- Takes a vacuum pump's exhaust gas out through a cabinet's back wall to the building's exhaust line.
- Outside: an ISO 2861 KF16 flange, 30 in diameter with a 17.2 recess and a 15° back. A clamp must go round it, so it needs about 16 mm from flange face to cabinet.
- The wall: 1.21 steel sheet with a 20.5 hole.
- Inside: an oil-proof hose of 15 bore and 22 outside, held by a worm-drive clip. The pump's own hose tail ends 108 inside the wall's outer face and has a 10 bore.
- The port must stay put when the line outside is clamped on.
- Gas: up to 2 l/s, near atmospheric pressure, warm, with traces of oil.
- One on each of 600 cabinets a year.

Flange, bulkhead fitting and hose tail share one axis, so they become one turned piece from 30 mm bar. 6061 is light, machines well and stands warm oily gas.

From outside: the KF16 flange, a 20 mm neck, then a 30 mm collar whose near side is 16 from the flange face. The collar seats on the sheet. An M20 × 1 thread passes the 20.5 hole and takes a thin nut from inside, so the sheet is gripped between nut and collar.

The hose tail is 30 long, 15 in diameter, with three ridges 0.6 high for the clip to hold against. The 10 mm bore matches the pump's tail and leaves 2.5 of wall. At 2 l/s the gas moves at 25 m/s, which costs only a few hundred pascals. Overall length is 64.

The part in CadQuery (millimetres):

```python
"""Exhaust port."""

import math
import cadquery as cq

VALVE_BORE = 10
KF16 = (30, 17.2, 20)
KF_RIM = 3
KF_SLOPE = math.tan(math.radians(15))
HOSE_BORE = 15
BARB_LENGTH = 30
EXHAUST_STAND = 20
EXHAUST_THREAD = (20, 1, EXHAUST_STAND + 1, EXHAUST_STAND + 14)


def screwed(d, pitch, shoulder, tip):
    """Profile points of an outside thread, from its relief at the shoulder to its chamfered tip."""
    root, step = d / 2 - 0.7 * pitch, math.copysign(pitch, tip - shoulder)
    return [(root, shoulder), (root, shoulder + 1.1 * step), (d / 2, shoulder + 2 * step), (d / 2, tip - 0.7 * step), (root, tip)]


def barb(start, way):
    """Profile points of a hose tail with three ridges, from its root to its tip."""
    r = HOSE_BORE / 2
    ridges = [point for z in (15, 20, 25) for point in ((r, z - 0.7), (r + 0.6, z), (r + 0.6, z + 0.5))]
    return [(radius, start + way * z) for radius, z in [(r, 0), *ridges, (r - 0.7, BARB_LENGTH)]]


def kf_flange(outside, recess, tube):
    """Profile points of a KF flange whose face is z = 0 and whose neck rises to +z."""
    return [(0, 2.5), (recess / 2, 2.5), (recess / 2, 0), (outside / 2, 0), (outside / 2, KF_RIM), (tube / 2, KF_RIM + (outside - tube) / 2 * KF_SLOPE)]


bore, (centre, *face), (d, _, land, tip) = VALVE_BORE / 2, kf_flange(*KF16), EXHAUST_THREAD
end = tip + BARB_LENGTH
profile = [
    (bore, centre[1] + 0.5), (bore + 0.5, centre[1]), *face,
    (10, EXHAUST_STAND - 4), (15, EXHAUST_STAND - 4), (15, EXHAUST_STAND - 0.3), (15 - 0.3, EXHAUST_STAND),
    (d / 2, EXHAUST_STAND), (d / 2, land), *screwed(*EXHAUST_THREAD),
    *barb(tip, 1), (bore + 0.3, end), (bore, end - 0.3),
]
port = cq.Workplane("XZ").polyline(profile).close().revolve(360, (0, 0, 0), (0, 1, 0))

result = port
```
